Two lamps on a circuit board behind a server's drive tray must show at the tray's front, and this piece carries their light past the drive. Depth is measured from the front of the drive bay, and x from the bay's middle. At the front, two 2.3 mm square windows at x = 48 end 8 mm ahead of the bay, one 6.4 mm above the other. The lamps' board stands 168 mm deep. From 17 to 164 mm the drive's side is at x = 49.75 and the tray's steel wall, which ends 159.5 mm deep, begins at 52.65, so 2.9 mm is free. Midway between the lamp levels a tongue 3.8 mm high runs on from the wall, bends inward from 161 mm and ends 166.5 mm deep. The wall is 0.8 mm thick, with two 3.1 mm holes 45 and 125 mm deep, midway between the lamp levels; round each the wall is dished 0.6 mm inward, 5 mm wide. Nothing may stand outside the wall, which slides in the bay. Four per server come to 80,000 a year.

Light has to travel about 170 mm through a gap 2.9 mm wide, so I mould two clear polycarbonate bars, 2 mm square, in a polished tool. Against the dished wall they still clear the drive by 0.3 mm.

The windows lie about 3 mm further in than the gap, so each bar jogs sideways between 2 mm ahead of the bay and 10.5 mm inside it. That is a slope of about 14 degrees. The bends have an inside radius of 6 mm, three times the bar's thickness, because sharp ones would spill light.

Two ties join the bars, which makes one piece to handle in place of two. Each tie has a 3 mm peg that passes through the wall and is melted to a head 4.6 mm wide and 0.5 high. The head sits inside the 0.6 mm dish, so the wall still slides freely. The rear ends stop 4.7 mm short of the lamps' board.

CAD program (OpenSCAD, mm):

```openscad
/* Light pipe. */

$fn = 96;

T = 1;  // body sheet, and its inside bend radius
WIDTH = 437;
OUTER = WIDTH / 2 - T;
INNER = OUTER - T;
BAY_PITCH = (2 * INNER + T) / 4;
PEG_D = 3;
DRIVE_L = 147;
DRIVE_Y = 17;
PAN_T = 0.8;
TRAY_PLAY = 0.3;
TRAY_HALF = (BAY_PITCH - T) / 2 - TRAY_PLAY;
NOSE_Y = DRIVE_Y + DRIVE_L + 2.5;
BLOCK_Y = -8;
BEZEL_Y = 12.5;
GRILLE_Z = [18.2, 24.6];
PIPE = 2;
PIPE_X = 48;
PIPE_PEG_Y = [45, 125];
PIPE_HEAD = [4.6, 0.5];
PIPE_SEAT = [5, 0.6];
PIPE_REAR_X = TRAY_HALF - PAN_T - PIPE_SEAT[1] - PIPE / 2;
PIPE_Z = (GRILLE_Z[0] + GRILLE_Z[1]) / 2;

function arc(centre, r, from, to, steps = 12) =
    [for (i = [0:steps])
        let (a = from + (to - from) * i / steps)
        centre + r * [cos(a), sin(a)]];

// Square bar jogged along a middle line towards +x, with the inside radius r.
module folded(level, points, t, r) {
    jog = points[2] - points[1];
    lean = atan2(jog[0], jog[1]);
    middle_r = r + t / 2;
    setback = middle_r * tan(lean / 2);
    c1 = points[1] + [middle_r, -setback];
    c2 = points[2] + [-middle_r, setback];
    side = [t / 2, 0];

    translate([0, 0, level - t / 2])
        linear_extrude(t)
            polygon(concat(
                [points[0] - side],
                arc(c1, r + t, 180, 180 - lean),
                arc(c2, r, -lean, 0),
                [points[3] - side, points[3] + side],
                arc(c2, r + t, 0, -lean),
                arc(c1, r, 180 - lean, 180),
                [points[0] + side]
            ));
}

// Seen from above, the pipes jog in from the tray's wall to their windows; they end
// 3.2 mm short of the tip of the wall's tongue, which passes between them.
pipe_plan = [
    [PIPE_X, BLOCK_Y],
    [PIPE_X, -2],
    [PIPE_REAR_X, BEZEL_Y - 2],
    [PIPE_REAR_X, NOSE_Y - 3.2]
];

staked = true;

// tie and heat-staked peg, about the middle of the tie
module tie_and_peg() {
    cube([PIPE, 4, GRILLE_Z[1] - GRILLE_Z[0]], center = true);
    rotate([0, 90, 0]) {
        // the peg starts inside the tie and, once staked, ends inside its head
        cylinder(d = PEG_D, h = PIPE / 2 + PAN_T
            + PIPE_HEAD[1] * (staked ? 1 / 2 : pow(PIPE_HEAD[0] / PEG_D, 2)));
        if (staked)
            translate([0, 0, PIPE / 2 + PAN_T])
                cylinder(d = PIPE_HEAD[0], h = PIPE_HEAD[1]);
    }
}

union() {
    for (y = PIPE_PEG_Y)
        translate([PIPE_REAR_X, y, PIPE_Z])
            tie_and_peg();
    for (level = GRILLE_Z)
        folded(level, pipe_plan, PIPE, 6);
}
```
